- Holds a light above a wafer's edge, and sets the place of a line array below it, which stands on its own board. 150 a year.
- Datum: middle of the foot, z up. The wafer enters from -x.
- Wafer: edge at x -32.4 ±12; underside at z 23 on its chuck. A robot lifts its top to z 29.8.
- Cover: slot 14.3 mm wide, z 16.5 to 17.5, along which the head travels.
- Carriage below: M3 holes at x ±6.
- Light, centred on x -32.4: an LED, 0.6 mm high, under a board 9.5 mm wide, which an M2 screw holds at x -11.2, y 2.2; a flat mirror, 0.5 mm thick, on a 32.3 x 9.5 x 0.3 mm window; a parabolic mirror, 36 x 4 mm, focal length 18.7 mm, vertex 3.6 mm above its lands.
- Array: 41.6 x 9.1 mm, top at z 13.8, pixel row 28.7 mm; filter 33 x 6 x 1 mm above it.
- Cap on top: M3 screw from below at x 0; located by a Ø2.5 x 6 mm pin at x 4.2, which is pressed into the frame and stands out 1.5 mm.
- The LED's wires must leave below the cover, through a plastic bush pressed 4.6 mm deep into a Ø3.5 mm hole.

Light and array must keep their places to each other, so one piece of 6061 locates both: a C milled from flat bar and nickel plated.

Its throat runs from z 17 to 30.9, which leaves 1.1 mm over a lifted wafer. At 12.7 mm wide, the head has 0.8 mm on each side in the cover's slot.

The arm's height comes from the folded light path. The top is at z 43.5, the LED's board sits 0.5 mm deep, and the cell's floor is 1 mm thick. From LED to flat mirror is then 9.7 mm. With the parabolic mirror's ledges 5.4 mm under the top, the way back up is 9.0 mm. Together they make the focal length, 18.7 mm.

Slits of 31 x 3.5 mm pass light to the whole pixel row. A channel 9.2 mm wide under the jaw locates the array sideways within 0.1 mm.

A Ø3.6 bore leads the wires down the neck to a side outlet at z 14.

The model, in CadQuery:

```python
"""Sensor frame. A C: the light in its upper arm, the array under its lower jaw, which runs in the cover's slot."""

import cadquery as cq

PITCH = {2: 0.4, 2.5: 0.45, 3: 0.5, 4: 0.7, 5: 0.8}
CLEARANCE = {2: 2.4, 2.5: 2.9, 3: 3.4, 4: 4.5}  # ISO 273 medium
COUNTERBORE = {2.5: 5, 3: 6}
CHIP_ROOM = 1  # drilled past a reamer
POINT = 0.19  # length of a 140 degree drill point, for each mm of diameter
DOWEL_TIGHT = 2.48
LOCATOR_L, LOCATOR_OUT = 6, 1.5  # the pin that locates the cap, and how far it stands out
LOCATOR_DEEP = LOCATOR_L - LOCATOR_OUT + 0.5
DECK_Z, DECK_T = 94.5, 6
DECK_TOP = DECK_Z + DECK_T
RUNNER_H = 10
SLIDE_T = 12
NECK = 19
HEAD_L, HEAD_W = 63.5, 12.7
HEAD_R, THROAT_R = 2.5, 3.2
JAW_TOP, ARM_Z, ARM_TOP = 139.5, 153.4, 166
NOSE_STEP = 3.2
OPTIC_X = -32.4
CELL_L, CELL_W, CELL_R, CELL_FLOOR = 32.4, 9.6, 2.2, 1  # the pocket in the arm
CELL_DEEP = ARM_TOP - ARM_Z - CELL_FLOOR
SLIT_L, SLIT_W = 31, 3.5
OPTIC_PLAY, GLASS_R = 0.1, 1.6
MIRROR_L = 36
MIRROR_W = 4
MIRROR_SEAT = 5.4
LAMP_SEAT = 0.5  # the lamp board lies this deep between the cell's walls, which locate the LED
JAW_T = 4
FILTER_SIZE = (33, 6)
ARRAY_W = 9.1
CHANNEL_DEEP, CHANNEL_XS = 1, (-57, -10)
LAMP_SCREW = (-11.2, 2.2)
BOARD_TAP = 4.2
FOOT_SCREWS, FOOT_TAP = (-6, 6), 7.5
CAP_SCREW_SINK = 7
CAP_LOCATOR_X = 4.2
WIRE_BORE_X, WIRE_BORE_D = -5.5, 3.6
OUTLET_Z, OUTLET_D, OUTLET_L = JAW_TOP - 3, 3.5, 4.6
WIRE_BORE_L = ARM_TOP - OUTLET_Z + 2
LINER_COLLAR = 0.5
FOOT_Z = DECK_TOP + RUNNER_H + SLIDE_T


def tap(part, face, points, d, depth, run_out=3):
    """A blind thread; its core hole goes run_out pitches deeper."""
    part = part.copyWorkplane(face).pushPoints(points).hole(d, depth)
    return part.copyWorkplane(face).pushPoints(points).hole(d - PITCH[d], depth + run_out * PITCH[d])


def ream(plane, point, d, depth):
    """A blind fit, along the plane's -y; its drill goes deeper than the reamer, and leaves its point."""
    core = round(d - 0.1, 1)
    drilled = depth + CHIP_ROOM
    return (
        cq.Workplane(plane, origin=point)
        .polyline([(0, 0), (d / 2, 0), (d / 2, -depth), (core / 2, -depth),
                   (core / 2, -drilled), (0, -drilled - POINT * core)])
        .close()
        .revolve(360, (0, 0, 0), (0, 1, 0))
    )


def pad(centre, length, width, radius, height):
    """A rounded rectangle, raised from its centre's level."""
    return cq.Workplane("XY", origin=centre).rect(length, width).extrude(height).edges("|Z").fillet(radius)


def frame_seats():
    """The seats that run into the lamp cell, or out at the nose."""
    top, half = ARM_TOP - FOOT_Z, (MIRROR_L + OPTIC_PLAY) / 2
    sizes = {"lamp board": (OPTIC_X - CELL_L / 2, WIRE_BORE_X, CELL_W, CELL_R, top, -LAMP_SEAT),
             "mirror": (OPTIC_X - half, OPTIC_X + half, MIRROR_W + OPTIC_PLAY, GLASS_R, top, -MIRROR_SEAT),
             "array": (*CHANNEL_XS, ARRAY_W + OPTIC_PLAY, GLASS_R, JAW_TOP - JAW_T - FOOT_Z, CHANNEL_DEEP)}
    return {name: pad(((a + b) / 2, 0, z), b - a, w, r, depth) for name, (a, b, w, r, z, depth) in sizes.items()}


back, nose = NECK / 2, NECK / 2 - HEAD_L
jaw, arm, top = JAW_TOP - FOOT_Z, ARM_Z - FOOT_Z, ARM_TOP - FOOT_Z

part = (
    cq.Workplane("XZ")
    .polyline([(-back, 0), (back, 0), (back, top), (nose, top), (nose, arm), (-back, arm),
               (-back, jaw), (nose, jaw), (nose, jaw - JAW_T), (-back, jaw - JAW_T)])
    .close()
    .extrude(HEAD_W / 2, both=True)
)
for x, z, radius in [(back, top, HEAD_R), (nose, top, HEAD_R), (nose, arm, HEAD_R),
                     (-back, arm, THROAT_R), (-back, jaw, THROAT_R)]:
    part = part.edges(cq.selectors.NearestToPointSelector((x, 0, z))).fillet(radius)

part = part.cut(
    cq.Workplane("XY", origin=(nose, -HEAD_W / 2, 0)).box(NOSE_STEP, NOSE_STEP, top, centered=False)
)
part = part.cut(pad((OPTIC_X, 0, top), CELL_L, CELL_W, CELL_R, -CELL_DEEP))
for seat in frame_seats().values():
    part = part.cut(seat)
part = part.cut(
    pad((OPTIC_X, 0, jaw - JAW_T), *[size + OPTIC_PLAY for size in FILTER_SIZE], GLASS_R, JAW_T - CELL_FLOOR)
)
part = part.cut(cq.Workplane("XY", origin=(OPTIC_X, 0, jaw - JAW_T)).slot2D(SLIT_L, SLIT_W).extrude(top))

foot = cq.Workplane(cq.Plane(origin=(0, 0, 0), xDir=(1, 0, 0), normal=(0, 0, -1)))
roof = cq.Workplane("XY", origin=(0, 0, top))
lamp_seat = cq.Workplane("XY", origin=(0, 0, top - LAMP_SEAT))

part = tap(part, lamp_seat, [LAMP_SCREW], 2, BOARD_TAP)
part = tap(part, foot, [(x, 0) for x in FOOT_SCREWS], 3, FOOT_TAP)
part = part.copyWorkplane(foot).pushPoints([(0, 0)]).cboreHole(CLEARANCE[3], COUNTERBORE[3], CAP_SCREW_SINK)
part = part.cut(ream("XZ", (CAP_LOCATOR_X, 0, top), DOWEL_TIGHT, LOCATOR_DEEP))
# the lamp's wires come out under the cover
part = part.copyWorkplane(roof).pushPoints([(WIRE_BORE_X, 0)]).hole(WIRE_BORE_D, WIRE_BORE_L)
part = part.cut(ream("XY", (WIRE_BORE_X, HEAD_W / 2, OUTLET_Z - FOOT_Z), OUTLET_D, OUTLET_L + LINER_COLLAR))

result = part
```
